This upright carries the undriven end of a cradle that tilts ±121° on a milling machine's rotary table, in flood coolant and chips. Taking the tilt axis and the face toward the cradle as datums, its base lies 124.8 mm below the axis, topped by a 0.5 mm shim picked at assembly, and offers M10 screws in 11 mm holes, 52 mm to each side and 15 and 100 mm out, and the upright must be shifted into line at assembly. It holds a 65 × 100 × 18 mm bearing in oil from 18.5 mm, a cap with a 120 mm spigot and the second bearing at the outer face (115 mm), and, 12 mm deep in the inner face, a brake's ring piston of 150 and 92 mm diameter, which pushes toward a 175 mm round cover; air at 6.9 bar, 8.3 at most, enters at the front through a G1/8 port, 60 mm above the axis and 84 mm out, and a relief valve needs another like it at 26 mm; 300 a year.

The upright must hold a bearing, a brake cylinder and an oil bath in 115 mm of length. I make it a sand-cast iron block, 216 mm high and 175 mm wide, stress relieved before machining.

The cylinder is cut straight into the inner face. The 100 mm bearing is wider than the cylinder's 92 mm inner wall, so its seat starts behind the cylinder, with 6 mm of iron between. A 120 mm bore from the outer face lets spindle and bearing in.

At 8.3 bar the piston pushes with 11,020 mm² × 0.83 = 9.1 kN. Twelve M4 threads hold the cover against it, 760 N each.

Air reaches the cylinder through a lengthwise drilling outside the oil chamber. A 52 mm cored cross hole opens into the chamber, so each end has a 58 mm seat for a cup plug.

The sole has four M10 threads and no dowel holes. The base's 11 mm holes then allow 0.5 mm of shift each way.

The part in CadQuery (millimetres):

```python
"""Support housing. The origin lies on the tilt axis, in the face toward the cradle; x points down, y to the rear, z outward."""

from math import cos, radians, sin, tan
import cadquery as cq

AXIS_Z = 241.3
HALF = 87.5
LENGTH = 115
JOINT_Z = 117
TOP_Z = 333
ABOVE, BELOW = TOP_Z - AXIS_Z, AXIS_Z - JOINT_Z
CORED_D = 52
PLUG_SEAT = 12
BEARING_D = 100
BEARING_W = 18
RELIEF_D = 90
SEAL_D, SEAL_W, THROAT, CHAMBER = 75, 8, 67, 120
FRONT_AT = 18.5
TILT_WHEEL = 58
FIT = 0.02
BEARING_SEAT = BEARING_D + FIT
SHIM = 0.5                                               # room for the shim ahead of the bearing, picked at assembly
CAP_LAND = 125.4
HUB_D = 92
HUB_Z = 3
PISTON_D = 150
CYLINDER_Z = 12
LEAD_IN = 0.6
LEAD_IN_ANGLE = 20
CENTRES = 72
CARRIER_D = 58
ECCENTRIC = 1
PORT_UP = 60
SUPPORT_PORT = 84
RELIEF_PORT = 26
GALLERY_Y = 35
X, Y, Z = cq.Vector(1, 0, 0), cq.Vector(0, 1, 0), cq.Vector(0, 0, 1)
G18, G14, G12 = 9.73, 13.16, 20.96                       # pipe threads G1/8, G1/4, G1/2
PITCH = {3: 0.5, 4: 0.7, 5: 0.8, 6: 1, 8: 1.25, 10: 1.5, G18: 0.907, G14: 1.337, G12: 1.814}


class Holes:
    """Like holes: mouths, the way out of the metal, diameter and depth; thread length."""

    def __init__(self, at, out, d, depth, thread=0):
        self.at = at
        self.out = out
        self.d = d
        self.depth = depth
        self.thread = thread

    @property
    def drill(self):
        core = self.d - PITCH[self.d] if self.thread else self.d
        return round(core + 0.01, 1) if core < 13 else round(2 * core) / 2


def polar(r, angle):
    return r * cos(radians(angle)), r * sin(radians(angle))


def circle_of(d, count, z, start=0):
    return [(*polar(d / 2, start + 360 * i / count), z) for i in range(count)]


def both(*values):
    return [s * v for v in values for s in (-1, 1)]


HUB_TAPS = Holes(circle_of(82, 18, HUB_Z), -Z, 3, 6.6, 5.5)
TILT_COVER_TAPS = Holes(circle_of(163, 12, 0, 15), -Z, 4, 12, 9.5)
CAP_TAPS = Holes(circle_of(137, 6, LENGTH), Z, 6, 16, 13)
FOOT_TAPS = Holes([(BELOW, y, z) for y in both(52) for z in (15, 100)], X, 10, 27, 23)
SUMP = Holes([(91.5, 30, 0)], -Z, G14, 54, 13)
BOX_TAPS = Holes([(x, y, LENGTH) for x in both(78) for y in both(66)], Z, 5, 13, 10)
TOP_TAPS = Holes([(-ABOVE, y, z) for y in both(74) for z in (9, 106)], -X, 4, 11, 8)
FILLER = Holes([(-ABOVE, 0, TILT_WHEEL)], -X, G14, 34, 13)
LIFTING = Holes([(-ABOVE, -48, TILT_WHEEL)], -X, 10, 22, 18)
FRONT_TAPS = Holes([(x, -HALF, z) for x in (-70, 46, 101) for z in (8, 93)], -Y, 4, 11, 8)
REAR_TAPS = Holes([(x, HALF, z) for x in (-74, 47, 112) for z in (9, 107)] + [(x, HALF, TILT_WHEEL) for x in (-62, 2)], Y, 4, 11, 8)
SIGHT = Holes([(-30, HALF, TILT_WHEEL)], Y, G12, 44, 13)
SUPPORT_PORTS = Holes([(-PORT_UP, -HALF, z) for z in (SUPPORT_PORT, RELIEF_PORT)], -Y, G18, 12, 9)


def upright_holes(ports):
    """What both uprights have, with the air galleries from their ports to the brake cylinder."""
    side = ports.out.y
    cross = Holes([(x, y - side * ports.depth, z) for x, y, z in ports.at], ports.out, 5, HALF - ports.depth - GALLERY_Y)
    along = Holes([(-PORT_UP, side * GALLERY_Y, CYLINDER_Z)], -Z, 9.8, ports.at[0][2] - CYLINDER_Z + 3)
    return [HUB_TAPS, CAP_TAPS, BOX_TAPS, FOOT_TAPS, TILT_COVER_TAPS, TOP_TAPS, FILLER, LIFTING, SIGHT, along, ports, cross]


def support_holes():
    return upright_holes(SUPPORT_PORTS) + [FRONT_TAPS, REAR_TAPS, SUMP]


def drill(body, *patterns):
    for h in patterns:
        for d, depth in [(h.drill, h.depth)] + ([(h.d, h.thread)] if h.thread else []):
            tools = [cq.Solid.makeCylinder(d / 2, depth, cq.Vector(*p), -h.out) for p in h.at]
            body = body.cut(cq.Compound.makeCompound(tools))
    return body


def steps(start, *lands):
    """The (r, z) corners of a stepped shaft or bore; each land is (diameter, where it ends)."""
    starts = [start] + [end for _, end in lands]
    return [(d / 2, z) for (d, end), begin in zip(lands, starts) for z in (begin, end)]


def turned(outside, inside=None):
    inside = inside or [(0, outside[0][1]), (0, outside[-1][1])]
    return cq.Workplane("XZ").polyline(outside + inside[::-1]).close().revolve(360, (0, 0, 0), (0, 1, 0))


FRONT_BORES = [(THROAT, FRONT_AT - 1 - SEAL_W), (SEAL_D, FRONT_AT - 1), (RELIEF_D, FRONT_AT - SHIM), (BEARING_SEAT, FRONT_AT + BEARING_W)]
UPRIGHT_BORES = FRONT_BORES + [(CHAMBER, LENGTH - 1.5), (CAP_LAND, LENGTH)]
RUN_IN = LEAD_IN / tan(radians(LEAD_IN_ANGLE))           # each wall of a brake cylinder leads its O-ring in
CYLINDER_WALL = [(PISTON_D / 2 + LEAD_IN, 0), *steps(RUN_IN, (PISTON_D, CYLINDER_Z))]
HUB_WALL = [(HUB_D / 2 - LEAD_IN, HUB_Z), *steps(HUB_Z + RUN_IN, (HUB_D, CYLINDER_Z))]


def brake_cylinder():
    return turned(CYLINDER_WALL, [(0, 0), (0, HUB_Z), *HUB_WALL])


def upright():
    return (
        cq.Workplane("XY")
        .center((BELOW - ABOVE) / 2, 0)
        .rect(ABOVE + BELOW, 2 * HALF)
        .extrude(LENGTH)
        .cut(turned(steps(0, *UPRIGHT_BORES)))
        .cut(brake_cylinder())
    )


# the cored cross hole, shut by two cup plugs
cored = cq.Workplane("XZ", origin=(CENTRES, 0, LENGTH / 2)).circle(CORED_D / 2).extrude(HALF, both=True)
body = upright().cut(cored)
for s in (-1, 1):
    seat = cq.Workplane("XZ", origin=(CENTRES, s * (HALF - PLUG_SEAT), TILT_WHEEL - ECCENTRIC))
    body = body.cut(seat.circle(CARRIER_D / 2).extrude(-s * PLUG_SEAT))

result = drill(body, *support_holes())
```
